The long top of a leg exerciser's base is a 2.6 mm shell of flame-retardant ABS, and someone will lean on it while the carriage runs beneath. The part stiffens this deck on each side and must keep the shell's side slots from closing on the carriage's arms, which have 1.5 mm of clearance above them. Taking the carriage's line of travel as datum, the inside of the deck's flat field is 36.0 mm above it at the hip end and 43.4 mm at the foot end, 492 mm further on, with rounded edges; the carriage's two sliders are 32 mm wide, centred 56 mm from the middle, and their tops pass 16 mm above the datum. Mains wiring shares the space, and the yearly need is 1,000.

The rib has two jobs: to stiffen the deck in normal use, and to land on the carriage when someone leans hard. It stands on edge over the middle of a slider, with its lower edge 17 mm above the line of travel. That leaves 1 mm to the slider, so the rib touches down before the slot's 1.5 mm is used up.

The lower edge follows the carriage and the upper edge follows the deck, so the rib tapers from 26.3 mm high at the foot end to 19.1 mm at the hip end. It is 476 mm long, 8 mm short of the field at each end to stay clear of the rounding.

It is routed from 4 mm ABS V0 sheet. A laser would melt the edge, and drive hydrogen cyanide and the flame retardant's fumes out of the plastic. The same plastic as the shell bonds well to it and keeps the flame rating, and a flat profile needs no tool.

CAD program (FreeCAD, mm):

```python
"""Deck rib, drawn lying flat: X runs along the carriage's line of travel toward the foot end, Y is the height above that line, and Z the thickness. Its top lies along the raised field."""

import FreeCAD as App
import Part
from FreeCAD import Vector

COVER_WALL = 2.6
DECK = (45, 82)
RAMP = (565, 108)
PANEL_FROM = 13
PANEL_L = 492
PANEL_RISE = 2
RIB_T, RIB_INSET, RIB_GAP = 4, 8, 1  # two ribs stiffen the deck, and land on the carriage before a slot can close on its arms
INCLINE, SCREW_Z = 2, 44
CARRIAGE_H = 32
DRIVE = App.Placement(Vector(0, 0, SCREW_Z), App.Rotation(Vector(0, 1, 0), -INCLINE))
DECK_X = Vector(RAMP[0] - DECK[0], 0, RAMP[1] - DECK[1]).normalize()
DECK_NORMAL = Vector(DECK[1] - RAMP[1], 0, RAMP[0] - DECK[0]).normalize()

field = Vector(DECK[0], 0, DECK[1]) + DECK_NORMAL * (PANEL_RISE - COVER_WALL)
a, b = (DRIVE.inverse().multVec(field + DECK_X * x) for x in (PANEL_FROM + RIB_INSET, PANEL_FROM + PANEL_L - RIB_INSET))
bottom = CARRIAGE_H / 2 + RIB_GAP
profile = Part.makePolygon([
    Vector(a.x, bottom, 0),
    Vector(b.x, bottom, 0),
    Vector(b.x, b.z, 0),
    Vector(a.x, a.z, 0),
    Vector(a.x, bottom, 0),
])
rib = Part.Face(profile).extrude(Vector(0, 0, RIB_T))

result = rib
Part.show(result)
```
